A 5 ml syringe serves as a water cylinder on a small excavator arm. It hangs between two side plates that swing on a pin. Design the side plate.

Datum: the pin's centre; x along the syringe towards its plunger, y square to it.

- Pin: 2.0 mm, free to turn.
- Syringe axis at y 17. Barrel 13.7 mm across; inner faces of the plates 14 mm apart.
- Finger flange: 2 mm thick, centred at x 64.5. A wing passes through each plate and is up to 13 mm wide there.
- The nozzle ends at x −5.5 and takes a hose that must stay free.
- A cross piece ties the plates, with a tongue 5 × 3 mm at (0, 7), its long side along y.
- The outer neighbour stands 3.5 mm from the plate's inner face.
- Per plate: 18 N push, 6 N pull, along the syringe.
- No glue. 80,000 a year.

The flange is the one feature of a syringe made to take push and pull, so the plate holds it there. A slot 15.5 × 2.2 mm takes the wing, in a rounded head 21 × 7.5 mm. Pushing bears on the side backed by the long arm. Pulling bears on the outer wall, 2.65 mm thick, which sees only 6 N.

With the pin 17 mm off the axis, the plate becomes an L and the hose runs past the pin. The arm is 14.5 mm deep, about as deep as the barrel. The foot is 10 mm wide, with R4 corners round a 2.2 mm pin hole. Its weakest section is beside the cross piece's slot: 18 N × 9.5 mm = 170 N mm on 49 mm³, or 3.5 MPa.

Laser-cut 3 mm plywood carries that and leaves 0.5 mm to the neighbour. The 4.9 × 2.9 mm slot grips the tongue without glue.

CAD program (build123d, mm):

```python
"""Cradle plate. An L: the pin goes through its foot, and the slot in its head takes a wing of the barrel's flange."""

from build123d import *

SHEET = 3  # as each batch measures: mortise widths and tenon lengths follow it; pin holes, syringe slots and the kerf offset don't
GRIP = 0.1  # a mortise is this much smaller than its tenon, both ways
MORTISE_W = SHEET - GRIP
NARROW_TENON = 5
PIN_HOLE = 2.2
CRADLE_OFFSET = 17  # pin to the barrel's axis
CRADLE_W = 14.5
CRADLE_HEAD_AT = 64.5
FOOT_W = 10
FOOT_R = 4
HEEL_R = 2
HEAD_L = 21
HEAD_W = 7.5
HEAD_SLOT_L = 15.5
FLANGE_SLOT_W = 2.2
CROSS_PIECE_AT = 7  # the cross piece in the cradle's foot


def corners_near(sketch, *points):
    return [sketch.vertices().sort_by_distance(Vector(p))[0] for p in points]


def cut_mortise(tenon, rotation=0):
    Rectangle(tenon - GRIP, MORTISE_W, rotation, mode=Mode.SUBTRACT)


def cut_pin_hole():
    Circle(PIN_HOLE / 2, mode=Mode.SUBTRACT)


heel = (-FOOT_W / 2, CRADLE_OFFSET + CRADLE_W / 2)
with BuildPart() as plate:
    with BuildSketch() as outline:
        with Locations((0, -FOOT_W / 2)):
            Rectangle(FOOT_W, CRADLE_OFFSET + FOOT_W / 2, align=(Align.CENTER, Align.MIN))
        fillet(outline.vertices().group_by(Axis.Y)[0], FOOT_R)
        with Locations(heel):
            Rectangle(CRADLE_HEAD_AT + FOOT_W / 2, CRADLE_W, align=(Align.MIN, Align.MAX))
        fillet(corners_near(outline, heel, (FOOT_W / 2, CRADLE_OFFSET - CRADLE_W / 2)), HEEL_R)
        with Locations((CRADLE_HEAD_AT, CRADLE_OFFSET)):
            SlotOverall(HEAD_L, HEAD_W, rotation=90)
            SlotOverall(HEAD_SLOT_L, FLANGE_SLOT_W, rotation=90, mode=Mode.SUBTRACT)
        with Locations((0, CROSS_PIECE_AT)):
            cut_mortise(NARROW_TENON, 90)
        cut_pin_hole()
    extrude(amount=SHEET)

result = plate.part
```
